- Sets a plate of controls back from a cabinet's front, so that passing knees miss the buttons.
- The front sheet is 1.5 mm thick and has an opening of 135 × 352 mm. The part is fixed for good behind it and must not narrow the opening.
- The control plate is 132 × 349 × 2 mm. Its face must lie 35 mm behind the cabinet's front.
- Six M3 screws hold the plate: at ±61 mm across, and at 0 and ±168 mm in height from its centre. They are undone from the front for service.
- Instruments on the plate reach back through the part, within ±50 mm across and ±134 mm in height. So does an earth stud on a round foot of 20 mm, centred 148 mm below the plate's centre.
- Load: finger pressure on buttons and about 0.7 kg of instruments.
- Painted with the cabinet; 240 a year.

This is a shallow pan with most of its floor missing. I fold it from 1.5 mm DC01 sheet: four walls round a floor, with the inside exactly 135 × 352 mm, so the walls continue the opening's edges. The rim butts against the back of the front sheet and is welded there.

The floor's front face lies 37 mm behind the cabinet's front. The 2 mm control plate on it then ends up 35 mm back.

A window of 112 × 320 mm in the floor lets the instruments through, and clears the earth stud's foot by 2 mm. It leaves a border 11.5 mm wide at the sides and 16 mm at top and bottom, on which the plate rests all round.

In 1.5 mm sheet an M3 thread would hold by three turns, so six 4.2 mm holes take self-clinching nuts. The walls stop 3 mm short of each corner, which lets all four bend freely.

The model, in CadQuery:

```python
"""Control recess."""

import cadquery as cq

SIDES = (-1, 1)


CLINCH = {3: (4.2, 6.3, 1.5), 4: (5.4, 7.9, 2)}  # self-clinching nuts: hole, body, height
SHEET = 1.5
BEND = 1.5
FOLD = SHEET + BEND
WINDOW_W = 135
WINDOW_H = 352
WINDOW_DEEP = 35
FASCIA_T = 2
PLATE_SCREWS = [(s * 61, z) for s in SIDES for z in (-168, 0, 168)]


def rounded(w, rim, floor, length, r):
    """A block along z from rim to floor, with its two rear edges rounded."""
    return (
        cq.Workplane("XY")
        .box(w, floor - rim, length, centered=(True, False, True))
        .edges("|Z and >Y")
        .fillet(r)
        .translate((0, rim, 0))
    )


def folded(w, rim, floor, length):
    """A sheet with two square folds, open to the front and running along z."""
    inside = rounded(w - 2 * SHEET, rim, floor - SHEET, length, BEND)
    return rounded(w, rim, floor, length, FOLD).cut(inside)


def make_control_recess():
    """A pan behind the front sheet's opening; the control plate lies on its floor.

    The origin is the centre of the plate's face, 35 behind the cabinet's front; y runs to the rear and z up.
    """
    x, z, rim, floor = WINDOW_W / 2 + SHEET, WINDOW_H / 2 + SHEET, SHEET - WINDOW_DEEP, FASCIA_T + SHEET
    sides = folded(2 * x, rim, floor, 2 * (z - FOLD))
    ends = folded(2 * z, rim, floor, 2 * (x - FOLD)).rotate((0, 0, 0), (0, 1, 0), 90)
    opening = cq.Workplane("XZ").rect(112, 320).extrude(-floor).edges("|Y").fillet(3)
    bores = (
        cq.Workplane("XZ", origin=(0, FASCIA_T, 0))
        .pushPoints(PLATE_SCREWS)
        .circle(CLINCH[3][0] / 2)
        .extrude(-SHEET)
    )
    return sides.union(ends).cut(opening).cut(bores)


result = make_control_recess()
```
